A taper bearing's outer ring has to be drawn home and kept there in a robot reducer. This part does it.

- It seats on a flat carrier face, z 0, with six M4 threads evenly on a 71 circle, 8 mm deep.
- The bearing ring is 62 across and stands 1 mm above that face. On it lies a shim, 62 outside, 56 inside and 1 mm thick, that sets the bearing's play.
- Drawing the ring home takes up to 3.2 kN.
- A hub 86 across spins above, its underside at z 9. Its 46 mm boss meets the 40 mm shaft at z 6, in the middle.
- Lifting eyes nearby need everything beyond 100 mm diameter left free.
- It runs in oil, and 4,000 are needed a year.

The load is small: 3.2 kN over six M4 screws is 0.53 kN each. Plain C45 is enough, turned from tube so that little goes into chips, then drilled and oiled.

The underside has a 62.2 recess 2 mm deep. That is the 1 mm of bearing ring plus the 1 mm shim, so the part pulls the ring home and lands on the carrier face together. The opening above is 56, the same as the shim's, which backs the shim over its full width and leaves 8 mm around the turning shaft.

The plate is 6 thick, 3 mm under the spinning hub. M4 cap heads are 4 mm high and would hit it, so the screws are countersunk. An outside of 83 holds the countersinks on their 71 circle and stays well inside the room for the lifting eyes.

The model, in CadQuery:

```python
"""Bearing retainer. Its bore takes the upper cup's end and the shim."""

import cadquery as cq

LEAD = 0.5  # chamfer on pilots, bores and handled edges
BREAK = 0.3  # chamfer on small edges and hole mouths
M4_CLEAR = 4.5  # clearance hole
SHIM_T = 0.5
DISC_T = 13.9
DISC_PLAY = 0.1
SPACER_T = 2
STACK_H = 2 * (DISC_T + DISC_PLAY) + SPACER_T
FLANGE_H = 52.5
SHOULDER_D = 56
PLATE_H = 18
RETAINER_D, RETAINER_T = 83, 6
RETAINER_BORE, RETAINER_CIRCLE, RETAINER_SCREWS = 62.2, 71, 6
M4_SINK_D = 9.2
BEARING_W = 15
END_SHIM_T = 1
WASHER_H = 4.5
POST_TOP_Z = FLANGE_H + STACK_H
PLATE_Z = POST_TOP_Z + SHIM_T
PLATE_FACE_Z = PLATE_Z + PLATE_H
UPPER_CUP_Z = POST_TOP_Z + WASHER_H + BEARING_W
RETAINER_BORE_H = UPPER_CUP_Z + END_SHIM_T - PLATE_FACE_Z

retainer = (
    cq.Workplane("XY")
    .circle(RETAINER_D / 2)
    .circle(SHOULDER_D / 2)
    .extrude(RETAINER_T)
    .cut(cq.Workplane("XY").circle(RETAINER_BORE / 2).extrude(RETAINER_BORE_H))
)
retainer = retainer.faces(">Z").edges().chamfer(BREAK)
retainer = retainer.faces("<Z").edges(cq.selectors.RadiusNthSelector(0)).chamfer(BREAK)
retainer = retainer.faces("<Z").edges(cq.selectors.RadiusNthSelector(-1)).chamfer(LEAD)
retainer = (
    retainer.faces(">Z")
    .workplane(origin=(0, 0, 0))
    .polarArray(RETAINER_CIRCLE / 2, 0, 360, RETAINER_SCREWS)
    .cskHole(M4_CLEAR, M4_SINK_D, 90)
)

result = retainer
```
